Two spray booms and a pump hang from one member across a drone's landing gear, 200 a year. From its middle, it is bolted down on side rails with M5 at ±323 mm and carries the pump's plate on M4 bolts at 32 and 123 mm; the booms, 12 mm square with 1 mm friction washers on both sides, pivot at ±344 mm on 5 mm bolts, and each needs a stop when level and another when folded up 111 degrees. A 10 mm bush must slide through the front side of each pivot so that springs can press the washers, and the member bends with about 2.5 N m at peak thrust, in spray.

The boom with its washers is 14 mm wide. Square tube of 18 by 2 mm has exactly that inside, so its own walls can serve as the fork and no hinge brackets are needed. Bending is small: 2.5 N m over 616 mm³ is 4 MPa before the holes are counted.

The tube is 740 mm long. At each end the top wall is milled away, 14 mm wide, from 334 mm outward. The remaining floor stops the boom level, and the notch's inner edge stops it at 111 degrees. The pivot lies 1 mm below the tube's axis, which sets a level boom right on the floor.

The rear cheek has a 5.2 mm hole for the bolt. The front one has 10.2 mm for the sliding bush. The rail and pump-plate holes go through both walls.

6063-T6 is the usual alloy for square tube. It is sawn, milled at the ends and drilled in a jig.

The part in FreeCAD (millimetres):

```python
"""Cross tube. Its ends are opened on top into forks for the booms: the floor stops them level, the notch's edge folded."""

import math
import FreeCAD as App
import Part
from FreeCAD import Vector

CLEAR = {3: 3.4, 4: 4.5, 5: 5.5}  # clearance holes
HOOP_Z = 401
HOOP_X = 197
SPLAY = 23
RAIL_D = 16
RAIL_Z = 105
RAIL_X = HOOP_X + (HOOP_Z - RAIL_Z) * math.tan(math.radians(SPLAY))
CROSS, CROSS_WALL, CROSS_Y, CROSS_L = 18, 2, 35, 740
CROSS_Z = RAIL_Z + RAIL_D / 2 + CROSS / 2
BOOM = 12
BOOM_PIVOT = 5.2
BOOM_X, BOOM_Z = 344, CROSS_Z - CROSS / 2 + CROSS_WALL + BOOM / 2
BOOM_FOLD = 111
CROSS_NOTCH_X = BOOM_X + (CROSS_Z + CROSS / 2 - BOOM_Z) / math.tan(math.radians(BOOM_FOLD)) - BOOM / 2 / math.sin(math.radians(BOOM_FOLD))
BUSH_HOLE = 10.2
SHELF_BOLTS = [(32, CROSS_Y), (123, CROSS_Y)]

inner = CROSS - 2 * CROSS_WALL
tube = Part.makeBox(CROSS_L, CROSS, CROSS, Vector(-CROSS_L / 2, -CROSS / 2, -CROSS / 2))
tube = tube.cut(Part.makeBox(CROSS_L, inner, inner, Vector(-CROSS_L / 2, -inner / 2, -inner / 2)))

cuts = []
for x in (-CROSS_NOTCH_X - CROSS_L / 4, CROSS_NOTCH_X):
    notch = Part.makeBox(CROSS_L / 4, inner, CROSS, Vector(x, -inner / 2, 0))
    upright = [e for e in notch.Edges if e.BoundBox.ZLength > CROSS / 2]
    cuts.append(notch.makeFillet(0.8, upright))
for x in (-RAIL_X, RAIL_X):
    cuts.append(Part.makeCylinder(CLEAR[5] / 2, 2 * CROSS, Vector(x, 0, -CROSS)))
for x, y in SHELF_BOLTS:
    cuts.append(Part.makeCylinder(CLEAR[4] / 2, 2 * CROSS, Vector(x, 0, -CROSS)))
for x in (-BOOM_X, BOOM_X):
    pivot = Vector(x, 0, BOOM_Z - CROSS_Z)
    cuts.append(Part.makeCylinder(BOOM_PIVOT / 2, CROSS, pivot, Vector(0, -1, 0)))
    cuts.append(Part.makeCylinder(BUSH_HOLE / 2, CROSS, pivot, Vector(0, 1, 0)))

for c in cuts:
    tube = tube.cut(c)

result = tube.removeSplitter()
Part.show(result)
```
